- Pushes the moving half of a belt pulley along its shaft when a speed dial is turned. It slides but must not rotate.
- Datum: the bearing face that it pushes, at the slowest speed; heights upwards.
- Pulley bearing: outside 47 mm, 9 mm high, filling 0 to −9 mm. Its outer ring must be free to settle sideways.
- Cover: bore 64 mm, from 12 to 48 mm.
- Control screw: Tr48 × 3, right-hand, thread from 18 to 39 mm. A collar above it starts at 45 mm.
- Guide screw in the cover: 4 mm dog at 18 mm height, reaching in to radius 29.3 mm.
- Travel: 15.2 mm upwards, with a stop at both ends.
- Load: about 240 N of thrust.
- Belt dust, little lubrication. 400 a year.

This is a round part with bore, thread and recess on one axis, so I turn it from free-cutting steel. It slides in the cover at 63.92 mm, 0.08 mm under the bore, and is 37.4 mm long. At the top of its travel 0.4 mm is left under the screw's collar, so the whole height is used.

The lower recess is 47.5 mm wide, so the bearing can follow its pulley sideways. It is 8 mm deep and leaves 1 mm of the bearing standing out.

The Tr48 × 3 thread overlaps the screw by about 11 mm at the slowest speed, less the lead-ins, which is ample for 240 N. It runs out into a relief with a 45° bevel, so the last turn ends blunt.

One milled slot, 4.1 mm wide and 3 mm deep, takes the dog. It stops rotation, and its ends stop the travel. At least 4.5 mm of wall remains under it.

The part in CadQuery (millimetres):

```python
"""Control sleeve, drawn at the slowest speed. z points upwards; the brief's datum, the bearing face that it pushes, lies at z = -70.04."""

import math
import cadquery as cq

LEAD = 0.8  # chamfer on the upper outside edge
BEARING = {6001: (12, 28, 8), 6201: (12, 32, 10), 6202: (15, 35, 11), 6203: (17, 40, 12), 6906: (30, 47, 9)}
belt_z = -94
belt_w = 22
belt_r = (25, 58)
groove = 13
pulley_r = 60
pulley_rim = 2.5
hub_step = (16.3, 1)
pulley_back = [belt_w / 2 + (pulley_r - r) * math.tan(math.radians(groove)) + pulley_rim for r in belt_r]  # from the belt's middle
shift = 2 * (belt_r[1] - belt_r[0]) * math.tan(math.radians(groove))
thrust_z, thrust_h = belt_z + pulley_back[1] + hub_step[1], BEARING[6906][2]
control_d = 48
control_pitch = 3
control_deep, control_floors = 1.75, (0.96, 1.06)  # Tr48 x 3: depth of its groove, and the floor's width in screw and sleeve
control_bore = 64
control_lip = -22
control_flange = 3
guide_z = -52
guide_slot = 4.1
guide_deep = 3


def half(points):
    """A half section of (radius, z) points, to revolve about z."""
    return cq.Workplane("XZ").polyline(points).close()


def thread_groove(r, deep, floor, flank, lead):
    """One turn of a right-hand trapezoidal groove in a rod of radius r, or in a bore if deep is negative; it starts on +x at z = 0."""
    slope, mouth = math.tan(math.radians(flank)), r + math.copysign(0.2, deep)
    wide = floor / 2 + abs(deep) * slope
    side = [(r - deep, floor / 2), (mouth, wide + 0.2 * slope)]
    section = half([*[(q, -z) for q, z in side], *side[::-1]])
    return cq.Solid.sweep(section.val(), [], cq.Wire.makeHelix(lead, lead, r), True, True)


control_minor = control_d - control_pitch
sleeve_recess = (-67.5, -62.5)
sleeve_start = sleeve_recess[1] - control_pitch / 2  # where the sleeve's groove runs out; the screw's lies half a pitch from it
sleeve_grooves = [sleeve_start + control_pitch * k for k in range(9)]
control_collar = control_lip - control_flange
sleeve_z, sleeve_r, recess_r = (thrust_z + 1, round(control_collar - shift - 0.4, 1)), control_bore / 2 - 0.04, control_d / 2 + 0.5
control_outside = [(sleeve_r - 0.5, sleeve_z[0]), (sleeve_r, sleeve_z[0] + 0.5), (sleeve_r, sleeve_z[1] - LEAD), (sleeve_r - LEAD, sleeve_z[1])]
thrust_seat_r = BEARING[6906][1] / 2 + 0.25  # the outer ring is free to follow the cone
control_inside = [(thrust_seat_r + 0.5, sleeve_z[0]), (thrust_seat_r, sleeve_z[0] + 0.5), (thrust_seat_r, thrust_z + thrust_h), (control_minor / 2, thrust_z + thrust_h)]
sleeve_mouth = [(recess_r, sleeve_z[1]), (control_minor / 2, sleeve_z[1] - 1.2)]
sleeve_run_out = [(control_minor / 2, sleeve_recess[1] + recess_r - control_minor / 2), (recess_r, sleeve_recess[1])]  # 45 degrees, so that the last turn of the thread ends blunt

turn = thread_groove(control_minor / 2, -control_deep, control_floors[1], 15, control_pitch)
thread = cq.Workplane("XY").newObject([turn.moved(cq.Location((0, 0, z))) for z in sleeve_grooves])
guide = (
    cq.Workplane("YZ", origin=(control_bore / 2 - guide_deep, 0, guide_z - shift / 2))
    .slot2D(shift + guide_slot, guide_slot, 90)
    .extrude(guide_deep)
)

result = (
    half([*control_inside[::-1], *control_outside, *sleeve_mouth, *sleeve_run_out, (recess_r, sleeve_recess[0]), (control_minor / 2, sleeve_recess[0])])
    .revolve(360, (0, 0, 0), (0, 1, 0))
    .cut(thread)
    .cut(guide)
)
```
